Backup batteries in a robot's base are changed through a window in its sloping roof. Something must seal the steel lid over that window, and survive being opened every few years.

- Window: 48 × 96 mm with 8 mm corners; keep it clear.
- Flat milled seat round it: from the window's centre 37 mm down the slope and 45 mm up it, and about 135 mm across.
- Four M4 screws at (±22, ±55) from the window's centre, the long side being the second number.
- Lid: 2 mm steel sheet, 62 × 122 mm with 6 mm corners.
- A steel spacer ring at each screw, 6.5 mm across and 1 mm high, stops the lid 1 mm above the seat.
- Protection: IP67, with water running down the roof.
- Quantity: 1,500 a year.

The lid stops 1 mm above its seat, so closed-cell foam of 1.5 mm is squeezed by a third at the screws. These stand 110 mm apart, and between them the lid bows: a soft grade, which pushes back with about 0.04 N/mm², lifts its middle by some 0.1 mm and is still squeezed by about a quarter there. Firmer foam or more squeeze would only bow the lid further.

The outline is 62 × 122 mm with 6 mm corners. Along the long sides that leaves a band of 7 mm; at the ends it is 13 mm, because the screws lie there, outside the window. Each 6.5 mm hole takes its spacer ring, which places the foam, and keeps 4.9 mm of it toward the window.

The inner edge follows the casting's window exactly, so nothing hangs into the way of a hand or a battery. It is a flat ring, cut in one stroke on a steel-rule die.

The model, in OpenSCAD:

```openscad
// Service gasket.

$fn = 96;
eps = 0.01;

FOAM = 1.5;
LIMITER = 6.5;
SERVICE_LID = [62, 122];  // width up the slope, length across it
SERVICE_WINDOW = [48, 96];

function corners(u, v) = [[-u, -v], [u, -v], [u, v], [-u, v]];

SERVICE_SCREWS = corners(22, 55);

// A rectangle with round corners.
module oblong(size, r) {
    offset(r = r)
        square([size[0] - 2 * r, size[1] - 2 * r], center = true);
}

difference() {
    linear_extrude(height = FOAM)
        oblong(SERVICE_LID, 6);

    translate([0, 0, -eps])
        linear_extrude(height = FOAM + 2 * eps) {
            for (p = SERVICE_SCREWS)
                translate(p)
                    circle(d = LIMITER);
            oblong(SERVICE_WINDOW, 8);
        }
}
```
